Two of these, back to back, make one road wheel of a small tracked robot. We need 16 per robot, 16,000 a year, and have money for one tool.

Take z from the wheel's middle plane.
- Ball bearing 4 x 9 x 4 mm, from z 5 to 9. A 5.6 mm spacer joins the two inner rings, and the axle screw clamps these, not your part.
- Rubber tyre, z 12.5 to 17.5, moulded with a 38.6 mm bore that opens to 40.6 in the outermost 1 mm. It should be stretched by about 2%.
- The track's guide horns run between the two tyres and push them outward.
- A 7 mm screw head begins at z 11 on one side of the wheel.

A wheel carries 3 N standing and about 260 N in a landing, an estimate. Dry use, with grit. It should look like a tank's wheel.

With one tool for 16,000 pieces, both halves of a wheel must be the same part. Three dogs at the hub's inner end reach 1.5 mm past the middle plane. When a second disc is turned over, its dogs fill the gaps of the first. The discs are moulded in ABS, which can be cemented there.

The tyre sits on a 39.4 mm seat, 2% over its bore. Outside it is a flange, 41.4 mm across and 1 mm thick, which stops the guide horns from pushing the tyre off.

Moulded bores vary, so the bearing's seat is 0.06 mm larger in radius than the bearing, and six small ribs crush to centre it. Its shoulder is at z 4.85, so that the spacer takes the axle's clamp and not the plastic. In a landing each disc takes 130 N, only 3.6 MPa over the 9 x 4 mm bearing.

The web is dished, 1.2 mm thick near the hub and 1.1 mm near the rim, which stiffens it sideways. Six small bolt heads are moulded on for looks.

CAD program (CadQuery, mm):

```python
"""Wheel disc."""

import math
import cadquery as cq

RIM_R = 20.7
TYRE_Z = 12.5
TYRE_W = 5
WALL = 1.3
TYRE_SEAT_R = 19.7
RIM_FLANGE_T = 1
PAD_R, PAD_Z, WHEEL_BOLT_R, WHEEL_BOLTS = 9, 12.5, 6.5, 6
BEARING_D = 9
BEARING_W = 4
BEARING_Z = 5
DISC_HUB_D, DISC_BORE, DOGS, DOG_H, DOG_PLAY = 12, 7.6, 3, 1.5, 0.12
SEAT_R, RIBS, RIB_R, RIB_CRUSH = BEARING_D / 2 + 0.06, 6, 0.5, 0.04  # crush ribs centre the bearing
SHOULDER_Z = BEARING_Z - 0.15  # the spacer, not the discs, takes the axle's clamp


def turned(*points):
    """A body of revolution about z from its section's corners (r, z), or (r, z, radius) where they are rounded."""
    corners = [point[:2] for point in points]
    section = cq.Sketch().polygon([*corners, corners[0]])
    for r, z, radius in [point for point in points if len(point) == 3]:
        section = section.reset().vertices(cq.NearestToPointSelector((r, z, 0))).fillet(radius)
    return cq.Workplane("XZ").placeSketch(section.reset()).revolve(360, (0, 0, 0), (0, 1, 0))


def both_sides(half):
    """An outline that is symmetric about the x axis, from its points at positive y."""
    return half + [(x, -y) for x, y in reversed(half)]


def around(body, radius, count, start=0):
    """Copies of a body, evenly spaced on a circle about z."""
    shape = body.val()
    return cq.Workplane("XY").polarArray(radius, start, 360, count).eachpoint(lambda loc: shape.moved(loc))


TYRE_FACE, DISC_PARTING = TYRE_Z + TYRE_W, TYRE_Z + TYRE_W - RIM_FLANGE_T
DISH_Z, RIM_IN = PAD_Z - 0.4, TYRE_SEAT_R - 1.1
DISC_BACK = [(DISC_BORE / 2, SHOULDER_Z), (DISC_BORE / 2 + 0.1, -DOG_H), (DISC_HUB_D / 2 - 0.2, -DOG_H), (DISC_HUB_D / 2, DISH_Z - WALL, 0.6), (PAD_R + 0.3, DISH_Z - WALL),
             (RIM_IN - 0.1, TYRE_FACE - WALL - 1, 0.4), (RIM_IN, TYRE_Z), (TYRE_SEAT_R - 0.05, TYRE_Z), (TYRE_SEAT_R + 0.05, DISC_PARTING, 0.3), (RIM_R, DISC_PARTING)]


def dog_gaps():
    """The gaps between the dogs by which two discs lock into each other, hub to hub."""
    reach, slope = DISC_HUB_D / 2 + 2, math.tan(math.pi / DOGS / 2)
    gap = (
        cq.Workplane("XY", origin=(0, 0, -DOG_H))
        .polyline(both_sides([(r, r * slope + DOG_PLAY) for r in (2, reach)]))
        .close()
        .extrude(2 * DOG_H + 0.05, taper=1.5)
    )
    return around(gap, 0, DOGS, 90 / DOGS)


bearing_top = BEARING_Z + BEARING_W
face = [(RIM_R - 0.05, TYRE_FACE), (RIM_R - 0.8, TYRE_FACE), (RIM_R - WALL, TYRE_FACE - 0.7), (PAD_R + 0.2, DISH_Z), (PAD_R, PAD_Z),
        (SEAT_R + 0.3, PAD_Z), (SEAT_R + 0.2, bearing_top + 0.3), (SEAT_R + 0.04, bearing_top - 0.3), (SEAT_R, SHOULDER_Z)]
rib = turned((0, SHOULDER_Z - 0.1), (RIB_R, SHOULDER_Z - 0.1), (RIB_R, bearing_top - 0.6), (RIB_R / 2, bearing_top + 0.4), (0, bearing_top + 0.4))
bolt = cq.Workplane(obj=cq.Solid.makeCone(0.8, 0.65, 0.7, pnt=cq.Vector(0, 0, PAD_Z)))

result = (
    turned(*DISC_BACK, *face)
    .union(around(rib, BEARING_D / 2 - RIB_CRUSH + RIB_R, RIBS, 180 / RIBS))
    .cut(dog_gaps())
    .union(around(bolt, WHEEL_BOLT_R, WHEEL_BOLTS))
)
```
